Below a toy's swivelling drive box we need a cover that shuts in the gears, keeps the axle in place and catches the toy when it tips. x is along the axle, heights from the axle's centre; the floor is at -9.25.

- Box: 20 mm square, rim at -4.85, with 3.2 mm wide axle slots open downwards in the walls at x = ±8.7 to ±10. The axle is 3 mm.
- Two bosses in the box at (-2, ±5.3) end at -2.95, with 1.6 mm pilots for 2 mm screws; heads 3.8 by 1.66 mm.
- Gear: 12.1 mm across, from x = 2.2 to 4.4.
- Wheels: 18.5 mm across, x = ±11.25 to ±16.25; their hubs start at ±10.6.
- The whole must pass a 38.5 mm hole and clear 1 mm steps in the floor.
- A child may shove it sideways with 20 N.
- 50,000 a year.

A round dish of moulded ABS does all three jobs. Its skirt is 37.5 mm across, which passes the hole with 0.5 mm all round, and 7 mm high, starting 3.2 mm above the floor. When the toy tips, it comes to rest on this skirt. Floor and wall are 1.2 mm; the wall thins to 1.1 mm at its top edge.

The gear reaches down to the dish's underside, so the floor needs a local sump. It clears the gear by 0.4 mm round the rim and 0.6 mm at each side. Its 1.1 mm wall ends 1.7 mm above the ground, the lowest point, still over the 1 mm steps.

Gaps 23 mm wide let the wheels through, with about 2 mm fore and aft. Two tongues rise into the box's axle slots and stop 0.1 mm below the axle, so it can't drop out. The screw heads sit in cups 1.9 mm deep, so they don't stand out underneath, and the cups' tops meet the box's bosses. The two screws share the 20 N.

The part in CadQuery (millimetres):

```python
"""Turret dish."""

from math import radians, sqrt, tan
import cadquery as cq

WALL = 1.2
DRAFT = 0.6
SLOPE = tan(radians(DRAFT))
JOURNAL_D = 3.0  # the axle's diameter
PLAY = 0.2
JOURNAL_BORE = JOURNAL_D + PLAY
SCREW_HOLE = 2.3
AXLE_CROWN = (20, 4.9, 5.9)
WHEEL_D = 18.5
AXLE_Z = WHEEL_D / 2
SKIRT_D, SKIRT_H, GROUND_GAP = 37.5, 7, 3.2
WHEEL_GAP, SKIRT_CHAMFER = 23, 1.5
SUMP_X, SUMP_R, SUMP_WALL = (1.6, 5.0), AXLE_CROWN[2] + 0.55, 1.1
BOX_W = 20
BOX_WALL = 1.3
BOX_BOTTOM = GROUND_GAP + WALL - AXLE_Z
BOX_INNER = BOX_W / 2 - BOX_WALL
DISH_SCREWS, CUP_D, CUP_DEPTH = [(-2, -5.3), (-2, 5.3)], 4.3, 1.9


def flipped(stroke):
    return [(-x, y) for x, y in stroke]


def wheel_gap(side):
    """What is cut from the dish for a wheel."""
    bottom, gap = GROUND_GAP - AXLE_Z, WHEEL_GAP / 2
    half = [(gap - SKIRT_H * SLOPE, bottom), (gap, bottom + SKIRT_H - SKIRT_CHAMFER), (gap + SKIRT_CHAMFER, bottom + SKIRT_H)]
    return (
        cq.Workplane("YZ", origin=(side * (BOX_W / 2 + 0.4), 0, 0))
        .polyline(half + flipped(half)[::-1])
        .close()
        .extrude(side * SKIRT_D / 4)
    )


r, bottom = SKIRT_D / 2, GROUND_GAP - AXLE_Z
top, lean = bottom + SKIRT_H, SKIRT_H * SLOPE
dish = (
    cq.Workplane("XZ")
    .polyline([
        (0, bottom), (r - lean - 0.3, bottom), (r - lean, bottom + 0.3), (r, top),
        (r - WALL + 0.1, top), (r - WALL - lean, BOX_BOTTOM + 0.4),
        (r - WALL - lean - 0.4, BOX_BOTTOM), (0, BOX_BOTTOM),
    ])
    .close()
    .revolve(360, (0, 0), (0, 1))
)
for side in (-1, 1):
    dish = dish.cut(wheel_gap(side))
    # A tongue keeps the axle in its saddle
    tongue = (
        cq.Workplane("XY", origin=(side * (BOX_INNER + 0.1 + BOX_W / 2) / 2, 0, BOX_BOTTOM))
        .rect(BOX_W / 2 - BOX_INNER - 0.1, JOURNAL_D)
        .extrude(-BOX_BOTTOM - JOURNAL_BORE / 2, taper=DRAFT)
    )
    dish = dish.union(tongue)

# Sump for the crown gear
sump_r = SUMP_R + SUMP_WALL
sump_y = sqrt(sump_r**2 - BOX_BOTTOM**2)
sump = (
    cq.Workplane("YZ", origin=(SUMP_X[0] - SUMP_WALL, 0, 0))
    .moveTo(-sump_y, BOX_BOTTOM)
    .threePointArc((0, -sump_r), (sump_y, BOX_BOTTOM))
    .close()
    .extrude(SUMP_X[1] - SUMP_X[0] + 2 * SUMP_WALL)
)
gear_room = cq.Workplane("YZ", origin=(SUMP_X[0], 0, 0)).circle(SUMP_R).extrude(SUMP_X[1] - SUMP_X[0])
dish = dish.union(sump).cut(gear_room)

# Cups for the screw heads
cups = (
    cq.Workplane("XY", origin=(0, 0, BOX_BOTTOM))
    .pushPoints(DISH_SCREWS)
    .circle((CUP_D + 2.2) / 2)
    .extrude(CUP_DEPTH)
)
underside = cq.Plane(origin=(0, 0, bottom), xDir=(1, 0, 0), normal=(0, 0, -1))
dish = (
    dish.union(cups)
    .copyWorkplane(cq.Workplane(underside))
    .pushPoints([(x, -y) for x, y in DISH_SCREWS])
    .cboreHole(SCREW_HOLE, CUP_D, CUP_DEPTH, CUP_DEPTH + WALL)
)

result = dish
```
